- Keeps anything dropped through the top vents of a mains-fed generator off the 208 V breaker terminals, and keeps low-voltage wires away from them.
- Datum: inner face of the rear panel, middle of the breaker, upper face of the earthed aluminium plate below. Left and right are seen from the front.
- Breaker: 28.5 mm to each side, top 61.5 mm up. Its terminals lie 43 to 51 mm in front of the panel, up to 22 mm either side of the middle and 53 mm up.
- Vents: 25 to 100 mm in front of the panel, from 170 mm left to 31 mm right, in a cover whose underside is 75.9 mm up. Air must still reach them.
- Two M4 threads in the plate, 53 mm right, 38 and 118 mm in front of the panel.
- Control wires run from 70 mm right onward. The space ends 140 mm in front of the panel.
- Fitted from above, after wiring. It carries only itself.
- 600 a year, in room air of 5 to 40 °C.

The terminals need a roof above them and a wall beside them, and both must come down over finished wiring. A Z of 2 mm 5052 aluminium gives both in one piece, laser cut and bent twice.

The roof is 100 mm wide and 110 mm deep. It runs from 23 to 133 mm in front of the rear panel, past the front and rear edges of the vent field, and reaches 34 mm beyond the farthest terminal on the left. Something falling straight down can't reach a terminal.

The screen is 66 mm high. Its roof clears the breaker by 2.5 mm and the terminals by over 10 mm, and leaves 9.9 mm below the cover for air to reach the vents above it.

The 22 mm foot points away from the roof, so both screws can be driven from above. The wall stands 13.5 mm from the breaker's side, between it and the control wires.

The chromate coat conducts, so the screws and foot earth the screen through the plate.

The part in build123d (millimetres):

```python
"""Mains screen.

x runs toward the front, from 78 mm in front of the rear panel's inner face.
y runs up from the plate, z to the left from 42 mm right of the breaker's middle.
"""

from build123d import *

SHEET = 2
BEND_R = 2
CLEAR = {3: 3.4, 4: 4.5, 5: 5.5}
FOOT = 22
SCREEN = (110, 66)
SCREEN_ROOF = 100
SCREEN_SCREW_X = (-40, 40)
UPRIGHT = Rot(90, 0, 0)


def holes(d, at=((0, 0),), depth=None):
    with Locations(*at):
        Hole(d / 2, depth)


def angle(size, screw_x=()):
    """A wall in the xy plane with a foot toward -z."""
    with BuildPart() as part:
        with BuildSketch(Plane.YZ) as section:
            Polygon((0, 0), (0, -FOOT), (SHEET, -FOOT), (SHEET, -SHEET), (size[1], -SHEET), (size[1], 0), align=None)
            fillet(section.vertices().sort_by_distance((SHEET, -SHEET, 0))[0], BEND_R)
            fillet(section.vertices().sort_by_distance((0, 0, 0))[0], BEND_R + SHEET)
        extrude(amount=size[0] / 2, both=True)
        for x in screw_x:
            holes(CLEAR[4], [Pos(x, 0, -FOOT / 2) * UPRIGHT], SHEET)
    return part.part


with BuildPart() as part:
    add(angle((SCREEN[0], SCREEN[1] - BEND_R - SHEET), SCREEN_SCREW_X))
    with Locations(Pos(0, SCREEN[1], -SHEET) * Rot(90, 0, 0) * Rot(0, 180, 0)):
        add(angle((SCREEN[0], SCREEN_ROOF)))

result = part.part
```
